When a palletizer's tool turns, up to a full turn either way, its 7 mm cable and 8 mm air hose must wind up tidily round the wrist. Heights are from the top of the reducer's flange. That flange is 190 mm across and ends at −18; the fixed case below it is 152 mm across and ends at −33. Twelve M8 screw heads on a 175 mm circle reach down to −26. A tool flange 160 mm across turns from −42 to −62, where a wide turning plate begins. The leads may bend to a 60 mm radius and can give 600 mm a turn. Dust is constant; 100 a year.

The leads need a smooth, fixed surface, because a turning one would drag them. The part therefore sits on the still case and reaches down round the tool flange. It is turned from aluminium 6061, light at the end of a long arm.

A 152.2 mm bore centres it on the case. A thin collar passes inside the screw heads and rests under the reducer's flange, while the outer rim stays 0.5 mm below the heads. Three radial M4 set screws hold it, so no reducer screw is disturbed. The skirt clears the tool flange by 1.5 mm and ends 2 mm above the turning plate.

The channel is 21 mm wide for 15 mm of leads, and its floor has an 85 mm radius. One turn takes about 2π × 89 = 560 mm. The channel's mouth is flared so that the leads do not chafe on an edge.

The part in FreeCAD (millimetres):

```python
"""Cable drum. Stands still on the reducer's case. The gripper's leads wind in its channel, clear of the screw heads and the turning gap."""

import math
import FreeCAD as App
import Part
from FreeCAD import Vector

WRIST_FLANGE_D = 190
WRIST_FLANGE_T = 18
WRIST_CASE_R = 76
CABLE_DRUM_R, CABLE_DRUM_Z, CABLE_CHANNEL, CABLE_DRUM_SCREW = 85, (-60, -26.5), (-56, -35), -30.5  # heights from the face of the reducer's flange
TOOL_D = 160


def spun(*points):
    """A profile of (radius, z) revolved about Z."""
    corners = [Vector(r, 0, z) for r, z in points]
    face = Part.Face(Part.makePolygon(corners + corners[:1]))
    return face.revolve(Vector(0, 0, 0), Vector(0, 0, 1), 360)


def drilled(diameter, depth, angle):
    """A plain hole from the rim towards the axis, at the height of the drum's screws."""
    way = Vector(math.cos(math.radians(angle)), math.sin(math.radians(angle)), 0)
    start = way * (WRIST_FLANGE_D / 2) + Vector(0, 0, CABLE_DRUM_SCREW)
    return Part.makeCylinder(diameter / 2, depth, start, way * -1)


def cable_drum_blank():
    seat, room, out, (low, high) = WRIST_CASE_R + 0.1, TOOL_D / 2 + 1.5, WRIST_FLANGE_D / 2, CABLE_DRUM_Z
    return spun(
        (room, low + 0.8), (room + 0.8, low),
        (out - 1, low), (out, low + 1),
        (out, high - 0.5), (out - 0.5, high),
        (seat + 4, high),
        (seat + 4, -WRIST_FLANGE_T),
        (seat + 0.8, -WRIST_FLANGE_T), (seat, -WRIST_FLANGE_T - 0.8),
        (seat, high - 12),
        (room, high - 12),
    )


out, (low, high) = WRIST_FLANGE_D / 2, CABLE_CHANNEL
drum = cable_drum_blank()
drum = drum.cut(spun((CABLE_DRUM_R, low), (out - 1, low), (out + 1, low - 2), (out + 1, high + 2), (out - 1, high), (CABLE_DRUM_R, high)))
for a in (60, 180, 300):
    drum = drum.cut(drilled(4, 21, a))

result = drum.removeSplitter()
Part.show(result)
```
